Pickers hang a fruit crate on a level bar at the top of a ladder; please design that bar. Two per machine, 300 a year.

An aluminium plate on the ladder's rail, 40 mm wide, holds the bar by welding. From the plate's centre, the crate's two hooks may sit as far as 409 toward the vehicle and 33 away from it. The hooks are 3 mm thick, with round seats of 13 mm radius. End discs will be welded on to stop them sliding off. A full crate weighs 17 kg, shared by the hooks; count it double for jolts. It hangs at head height in rain, gets handled all day, and adds to a ladder that people lift off by hand.

The plate sits near one end, so the bar is mostly a cantilever. The inner hook pulls 389 mm from the plate's edge with half of 2 × 17 kg: 167 N × 0.389 = 65 Nm.

Round 6061 tube, 25 × 3, has 1,022 mm³, which gives 64 MPa. Next to the weld this alloy stands about 110, so the 3 mm wall is well used. Aluminium keeps the ladder light and welds to the plate.

The 25 mm diameter leaves the hooks half a millimetre all round, so they drop on easily and can slide. The length is 462: 419 toward the vehicle and 43 away, 10 mm past the hooks' outermost places. It is sawn square, with no holes.

The part in CadQuery (millimetres):

```python
"""Crate bar. Its z runs outward from the end nearest the vehicle; the plate's centre lies at z = 419. CRATE_BAR gives both ends as counted outward from above the ladder's foot."""

import cadquery as cq

CRATE_BAR_D = 25
CRATE_BAR_WALL = 3
CRATE_BAR = (-203, 259)

bore = CRATE_BAR_D - 2 * CRATE_BAR_WALL
d = CRATE_BAR_D
thick = CRATE_BAR[1] - CRATE_BAR[0]

result = cq.Workplane("XY").circle(d / 2).circle(bore / 2).extrude(thick)
```
